- A vacuum oven's door has a round glass window, fitted from outside. This part holds the glass in its seat and frames the view.
- Datum: the flat face on the door's front that this part rests on, 203 mm across, and its axis.
- Door: a recess 167 mm across and 12 mm deep, round a 145 mm opening. Five M5 threads, 11 mm deep, are evenly spaced on a 185 mm circle.
- Window: a gasket, a pane of 166 x 12 mm and a second gasket. The gaskets are 3 mm thick, 151 mm inside and 166.4 mm outside, and must both end up 2.3 mm thick however hard the screws are tightened.
- Keep at least 125 mm clear to look through.
- Load: the gaskets' push only. Vacuum presses the pane toward the door.
- The door hangs on a side hinge, so weight counts.
- About 85 °C; wiped with alcohol when cold; touched with gloves.
- 200 a year, without press tools.

The gaskets' squeeze has to come from metal, not from the fitter's hand. Glass and set gaskets measure 12 + 2 x 2.3 = 16.6 mm and the door takes 12, so the ring has a recess 4.6 mm deep. Once it rests on the door, both gaskets are squeezed 23% and further tightening changes nothing.

The recess is 167 mm across, like the door's, and leaves 0.5 mm round a centred pane. The flat gaskets don't centre it, so the fitter lays the door flat, sets the pane with three 0.4 mm shims in the gap and pulls them out before the ring goes on. Glass then touches no metal. The 145 mm bore matches the door's opening. At 11 mm thick, the ring keeps 6.4 mm over the gasket.

It is laser-cut from 6061-T6 plate and then turned, because the recess depth sets the squeeze. Aluminium keeps it to 150 cm³ x 2.7 g/cm³ = 0.4 kg; steel would be about 1.2 kg on the hinge. The five 5.5 mm holes are drilled in a jig. The outer front edge is rounded to 2 mm for the user's hands, and the ring is powder-coated.

CAD program (build123d, mm):

```python
"""Retainer."""

from build123d import *

EDGE = 0.5
DOOR_EDGE = 4
WINDOW_D, RETAINER_D, RETAINER_T = 145, 203, 11
RETAINER_SCREWS = PolarLocations(185 / 2, 5, 42)
GLASS_T = 12
GASKET_SET = 2.3
RECESS_D = 167
DOOR_RECESS = 12
RETAINER_RECESS = GLASS_T + 2 * GASKET_SET - DOOR_RECESS


def rod(d, z0, z1, mode=Mode.ADD):
    with Locations((0, 0, (z0 + z1) / 2)):
        Cylinder(d / 2, abs(z1 - z0), mode=mode)


def bore(d, z0, z1):
    rod(d, z0, z1, Mode.SUBTRACT)


with BuildPart() as retainer:
    rod(RETAINER_D, 0, RETAINER_T)
    fillet(retainer.edges().sort_by(Axis.Z)[-1], DOOR_EDGE / 2)
    bore(WINDOW_D, 0, RETAINER_T)
    chamfer(retainer.edges().group_by(Axis.Z)[-1].sort_by(SortBy.RADIUS)[0], EDGE)
    bore(RECESS_D, 0, RETAINER_RECESS)
    with RETAINER_SCREWS:
        bore(5.5, 0, RETAINER_T)

result = retainer.part
```
